Background: a belt pulley on a robot's track arm sits on an eccentric axle, and turning the axle tightens the belt. This part holds the axle's outer end in the arm's outer plate and lets a fitter turn it from outside. Depths count inward from the plate's outer face.

- Plate: 4.76 mm thick, with a 13 mm hole, opened to 17.2 mm for the first 2 mm.
- Axle, in line with the hole: a shoulder at 18.8 mm, a 7.76 mm pilot from there to 15 mm, then an M6 stud ending at 8 mm.
- A bearing's inner ring lies at 19 mm and must not be clamped.
- The axle passes 320 N sideways into the plate.
- Nothing may stand out: the plate's face is the robot's widest point and scrapes along walls.
- Wet and dirty; 40 a year.

It is a nut, a journal and a handle for the spanner in one, so I turn it from 303 stainless.

The shank is 12.94 mm across and turns in the plate's 13 mm hole. It reaches in to 18.8 mm, where it seats on the axle's shoulder, 0.2 mm short of the bearing. Once it is tight there, cap and axle turn as one. Inside, a 7.8 mm bore takes the axle's pilot, so the side load goes through a close fit and not through the thread. The M6 thread follows.

The 320 N bears on 12.94 × 2.76 mm of plate, which is only 9 MPa. The head is 17 mm across and 2 mm thick, and fills the plate's recess flush, so there is nothing to catch on a wall. A hexagon would stand out; two 2 mm holes for a face spanner, 8 mm apart, don't. They are drilled in a jig after the head is faced.

The part in CadQuery (millimetres):

```python
"""Tip cap. Z counts outward from the robot's middle; the plate's outer face lies at z = 210."""

import cadquery as cq

HALF_WIDTH = 210
LEAD = 0.5
PITCH = {2.5: 0.45, 3: 0.5, 4: 0.7, 5: 0.8, 6: 1, 8: 1.25, 12: 1.5, 16: 1.5, 20: 1.5}  # ISO 261
PULLEY_HUB_END = 191
TIP_HEAD_D, TIP_HEAD_T, TIP_SHANK_D = 17, 2, 13
TIP_SHOULDER, TIP_PILOT_D, TIP_STUD = PULLEY_HUB_END + 0.2, 7.8, (195, 202)  # the tip's cap seats on its axle, clear of the bearings


def hole_of(*profile):
    return cq.Workplane("XZ").polyline(profile).close().revolve(360, (0, 0), (0, 1))


def blind(d, depth):
    return hole_of((0, 0), (d / 2, 0), (d / 2, -depth), (0, -depth - 0.3 * d))


def tapped(d, depth):
    core, end = round(d - PITCH[d], 2) / 2, depth + 3 * PITCH[d]
    return hole_of((0, 0), (d / 2, 0), (d / 2, -depth), (core, -depth), (core, -end), (0, -end - 0.6 * core))


def make_tip_cap():
    """It carries the axle in the outer plate, and turns it to tension the belt."""
    shank, head, pilot_end = TIP_SHANK_D / 2 - 0.03, HALF_WIDTH - TIP_HEAD_T, TIP_STUD[0] + 0.3
    cap = (
        cq.Workplane("XY", origin=(0, 0, TIP_SHOULDER))
        .circle(shank)
        .extrude(head - TIP_SHOULDER)
        .faces("<Z")
        .edges()
        .chamfer(0.3)
    )
    flange = (
        cq.Workplane("XY", origin=(0, 0, head))
        .circle(TIP_HEAD_D / 2)
        .extrude(TIP_HEAD_T)
        .faces(">Z")
        .edges()
        .chamfer(LEAD)
    )
    thread = (
        tapped(6, TIP_STUD[1] + 0.7 - TIP_SHOULDER)
        .rotate((0, 0, 0), (1, 0, 0), 180)
        .translate((0, 0, TIP_SHOULDER))
    )
    pilot = (
        cq.Workplane("XY", origin=(0, 0, TIP_SHOULDER))
        .circle(TIP_PILOT_D / 2)
        .extrude(pilot_end - TIP_SHOULDER)
    )
    cap = cap.union(flange).cut(thread).cut(pilot)
    for y in (4, -4):  # for a face spanner
        cap = cap.cut(blind(2, 2).translate((0, y, HALF_WIDTH)))
    return cap


result = make_tip_cap()
```
